- Joins two toy bricks so that a child can push them together and pull them apart without tools.
- Datum: the plane midway between the two bricks, on the hole's axis.
- Each brick is 7.8 mm thick and starts 0.1 mm from the datum plane. Its hole is 4.85 mm at mid-thickness, with a recess at both mouths, 0.8 mm deep and 6.0 mm across at its floor.
- The next brick may begin 8.1 mm from the datum plane.
- In four places one side holds a servo's lug instead, 7.2 mm thick and 0.05 mm from the datum plane. Its hole has a recess at the near mouth only and narrows to 4.78 mm at the far face, with a 1.5 mm gap behind.
- In two places one side holds a 1.2 mm circuit board instead, by a 4.9 mm hole centred 3.25 mm from the datum plane and tilted 9° to the pin. It must sit without rattling.
- Pull in use: up to 7 N. Most joints have two pins and should need no more than 50 N by hand.
- Hundreds of cycles, indoors.
- 400,000 a year.

Each end has to pass a 4.85 mm hole and then catch in the recess beyond it, so each is a 4.8 mm tube slit into two springy arms. Lips 5.3 mm across start 0.15 mm past the recess floor, 7.25 mm from the datum plane, so they also catch on the far face of a servo's lug. They are ramped both ways, so a firm pull frees them.

Each arm bends most in a servo's lug, by 0.26 mm over about 6.4 mm: 3 × 0.26 × 0.9 / 6.4² = 1.7% strain. Acetal takes that again and again; ABS would be likelier to tire.

The 5.9 mm collar is 1.6 mm thick, fits half into each brick's recess and stops the pin midway. At 15.8 mm overall, the ends finish level with the bricks, or 0.65 mm into the gap behind a servo's lug. Four ribs at each end, 4.92 mm across, take up the play and grip the circuit board's hole.

At this volume it is injection-moulded lying down. The parting plane halves the lips, the slits open with the mould, and two core pins form the bore.

CAD program (CadQuery, mm):

```python
"""Pin."""

from math import degrees, radians, tan
import cadquery as cq

DRAFT = 0.6
PIN_D, PIN_BORE, PIN_HALF = 4.8, 3.2, 7.9
COLLAR_D, COLLAR_H = 5.9, 1.6
LIP_D, LIP_AT, LIP_LAND, LIP_W = 5.3, 7.25, 0.05, 2.0
SLOT_W, SLOT_L = 1.2, 6.8
RIB_D, RIB_W, RIB_FROM, RIB_TO = 4.92, 0.7, 1.6, 6.0


def turned(points, arc=360):
    """A half section (radius, height) revolved about z."""
    return cq.Workplane("XZ").polyline(points).close().revolve(arc, (0, 0, 0), (0, 1, 0))


def pin_end():
    """One end of a friction pin along z: a tube with four ribs, slit into two arms that each carry a lip, ramped both ways so that it lets go."""
    r, crest = PIN_D / 2, LIP_AT + (LIP_D - PIN_D) / 2
    mouth = PIN_BORE / 2 + PIN_HALF * tan(radians(DRAFT))
    end = turned([(PIN_BORE / 2, 0), (COLLAR_D / 2, 0), (COLLAR_D / 2, COLLAR_H / 2), (r, COLLAR_H / 2), (r, PIN_HALF), (mouth, PIN_HALF)])
    lip = [(r - 0.3, LIP_AT), (r, LIP_AT), (LIP_D / 2, crest), (LIP_D / 2, crest + LIP_LAND), (r, PIN_HALF), (r - 0.3, PIN_HALF)]
    rib = [(r - 0.3, RIB_FROM), (r, RIB_FROM), (RIB_D / 2, RIB_FROM + 0.4), (RIB_D / 2, RIB_TO - 0.4), (r, RIB_TO), (r - 0.3, RIB_TO)]
    for section, width, angles in ((lip, LIP_W, (0, 180)), (rib, RIB_W, (45, 135, 225, 315))):
        arc = degrees(width / r)
        for angle in angles:
            end = end.union(turned(section, arc).rotate((0, 0, 0), (0, 0, 1), angle - arc / 2))
    slit = cq.Workplane("XZ").center(0, PIN_HALF).slot2D(2 * SLOT_L, SLOT_W, 90).extrude(LIP_D, both=True)
    return end.cut(slit)


end = pin_end()
result = end.union(end.rotate((0, 0, 0), (1, 0, 0), 180))
```
